We need the middle piece of a suspension link that ties an axle of a 0.85 kg rock crawler to its frame. The link measures 85 mm between ball centres. At each end sits a moulded eye whose 5 mm round shank ends 21 mm from its ball centre, and an M2.5 steel stud in the shank reaches 5 mm into the piece. With a wheel jammed and the motor stalled, the link is pushed or pulled with about 130 N, and the vehicle can also land with 42 N on the middle of it. At full steering lock a tyre passes close by, so nothing may stand out beyond the shanks. 80 a year.

Taking 21 mm off each end of the 85 mm link leaves a rod of 43 mm. It is turned from 6061-T6 bar, which is light and taps cleanly.

I choose 4.5 mm for the diameter. That stays inside the 5 mm shanks and leaves 1 mm of wall round the M2.5 thread. With the vehicle landing on the middle of the link, the bending moment is 42 x 85 / 4 = 890 N mm, or 100 MPa in the rod, less than half of what 6061-T6 bears before it yields. Pushed as a strut over the full 85 mm, a bar of this size buckles at about 1.9 kN, far above 130 N.

The threads are 6 mm deep for 5 mm of stud, so the shank's face closes on the rod before the stud bottoms.

CAD program (build123d, mm):

```python
"""Lower link rod."""

from functools import cache
from build123d import *

END_L = 21
ROD_D = 4.5
STUD_D = 2.5
STUD_IN_ROD = 5
LOWER_LINK = 85
UPPER_LINK = 78
KINGPIN_Y = 48
DRAG_LINK = 56
STANDING = (Align.CENTER, Align.CENTER, Align.MIN)
CUT = Mode.SUBTRACT


def peg(d, start, end, mode=Mode.ADD):
    """A cylinder, or a hole, from one point to another."""
    way = Vector(end) - Vector(start)
    with Locations(Plane(start, z_dir=way)):
        Cylinder(d / 2, way.length, align=STANDING, mode=mode)


def drilled(d, start, way, depth):
    """A blind hole that ends in the drill's point."""
    with Locations(Plane(start, z_dir=way)):
        Cylinder(d / 2, depth, align=STANDING, mode=CUT)
        with Locations((0, 0, depth)):
            Cone(d / 2, 0, 0.3 * d, align=STANDING, mode=CUT)


def tapped(d, pitch, start, way, depth):
    """A blind thread, drilled three pitches deeper than it is tapped."""
    drilled(round(d - pitch, 2), start, way, depth + 3 * pitch)
    peg(d, start, Vector(start) + Vector(way).normalized() * depth, CUT)


def section(points, plane=Plane.XZ):
    """A closed outline through (r, z); a third number is the radius of an arc that ends there, positive when it bulges outward."""
    with BuildSketch(plane) as outline:
        with BuildLine():
            for a, b in zip(points, points[1:] + points[:1]):
                RadiusArc(a[:2], b[:2], -b[2]) if len(b) > 2 else Line(a[:2], b)
        make_face()
    return outline.sketch


def turned(outside, inside=None):
    """The half section of a turned piece; both contours are listed with z rising."""
    return section(outside + (inside[::-1] if inside else [(0, outside[-1][1]), (0, outside[0][1])]))


def steps(start, *lands, lead=0.2):
    """The contour of a stepped shaft from its (diameter, end) lands, with both ends chamfered."""
    points = []
    for d, end in lands:
        points += [(d / 2, start), (d / 2, end)]
        start = end
    (r0, z0), (r1, z1) = points[0], points[-1]
    return [(r0 - lead, z0), (r0, z0 + lead), *points[1:-1], (r1, z1 - lead), (r1 - lead, z1)]


def tapped_bar(d, length, thread, pitch, depth):
    with BuildPart() as bar:
        revolve(turned(steps(0, (d, length))), Axis.Z)
        if length < 3 * depth:
            peg(thread, (0, 0, 0), (0, 0, length), CUT)
        else:
            tapped(thread, pitch, (0, 0, 0), (0, 0, 1), depth)
            tapped(thread, pitch, (0, 0, length), (0, 0, -1), depth)
    return bar.part


ROD_THREAD = STUD_IN_ROD + 1
ROD_LENGTHS = {"Lower link rod": LOWER_LINK - 2 * END_L, "Upper link rod": UPPER_LINK - 2 * END_L, "Tie rod": 2 * (KINGPIN_Y - END_L), "Drag rod": DRAG_LINK - 2 * END_L}


@cache
def make_link_rod(name):
    return tapped_bar(ROD_D, ROD_LENGTHS[name], STUD_D, 0.45, ROD_THREAD)


result = make_link_rod('Lower link rod')
```
